A robot arm's foot is bolted on top of a column of four upright aluminium profiles, each 80 mm square, and this part joins the two. From the column's axis, the profiles' middles lie at ±60 mm both ways, and each has four M8 threads, 26 mm deep, ±20 mm from its middle; the foot needs four M8 threads at 45° and two 8 mm dowels at 0° and 180°, standing 8 mm proud, all on a 170 mm circle, and a flat face, as it is 190 mm wide. The arm tilts with up to 454 N m and twists with 330 N m, the hall is dry, and 1,000 parts are needed a year.

The profiles' outer faces make a 200 mm square, and the plate matches it. It is milled from 6061 on both faces, because the arm's foot copies any error of flatness.

In the worst direction, tilt pulls on one of the foot's screws with 454 / (2 x 0.085) = 2.7 kN. Every foot screw stands over the middle of a profile, between four column screws only 28 mm away, so the plate hardly bends.

The 25 mm thickness serves the fasteners. The sixteen column screws sink into counterbores 11 mm deep, 3 mm below the foot, with 14 mm left under their heads. M8 screws 35 mm long then reach 21 mm into the profiles. The foot's threads run right through, and the dowels are pressed into reamed holes 12 mm deep.

The part in CadQuery (millimetres):

```python
"""Top plate."""

import cadquery as cq

CLEARANCE = {2: 2.4, 3: 3.4, 4: 4.5, 5: 5.5, 6: 6.6, 8: 9}
COUNTERBORE = {2: 4.4, 3: 6, 4: 8, 5: 9.5, 6: 11, 8: 14}
FOOT_BOLT_R = 85
FOOT_PIN = 8

SLOT_8_CORNER = 4
BAR = 40
COLUMN_WIDTH = 200
TOP_PLATE = 25
COLUMN_BAR = 2 * BAR
COLUMN_PITCH = COLUMN_WIDTH - COLUMN_BAR


def cores(grid, across, high):
    return [((i - (across - 1) / 2) * grid, (k - (high - 1) / 2) * grid) for i in range(across) for k in range(high)]


COLUMN_SCREWS = [(x + u, y + v) for x, y in cores(COLUMN_PITCH, 2, 2) for u, v in cores(BAR, 2, 2)]
FOOT_PINS = [(FOOT_BOLT_R, 0), (-FOOT_BOLT_R, 0)]

plate = (
    cq.Workplane("XY")
    .box(COLUMN_WIDTH, COLUMN_WIDTH, TOP_PLATE, centered=(True, True, False))
    .edges("|Z")
    .fillet(SLOT_8_CORNER)
)

# column screws
plate = (
    plate.faces(">Z")
    .workplane(origin=(0, 0, TOP_PLATE))
    .pushPoints(COLUMN_SCREWS)
    .cboreHole(CLEARANCE[8], COUNTERBORE[8], 11)
)

# tapped holes for the foot bolts
plate = (
    plate.faces(">Z")
    .workplane(origin=(0, 0, TOP_PLATE))
    .polarArray(FOOT_BOLT_R, 45, 360, 4)
    .hole(8)
)

# reamed holes for the foot pins, drilled 1 deeper
plate = (
    plate.faces(">Z")
    .workplane(origin=(0, 0, TOP_PLATE))
    .pushPoints(FOOT_PINS)
    .hole(FOOT_PIN, 12)
    .faces(">Z")
    .workplane(origin=(0, 0, TOP_PLATE))
    .pushPoints(FOOT_PINS)
    .hole(FOOT_PIN - 0.2, 12 + 1)
)

result = plate
```
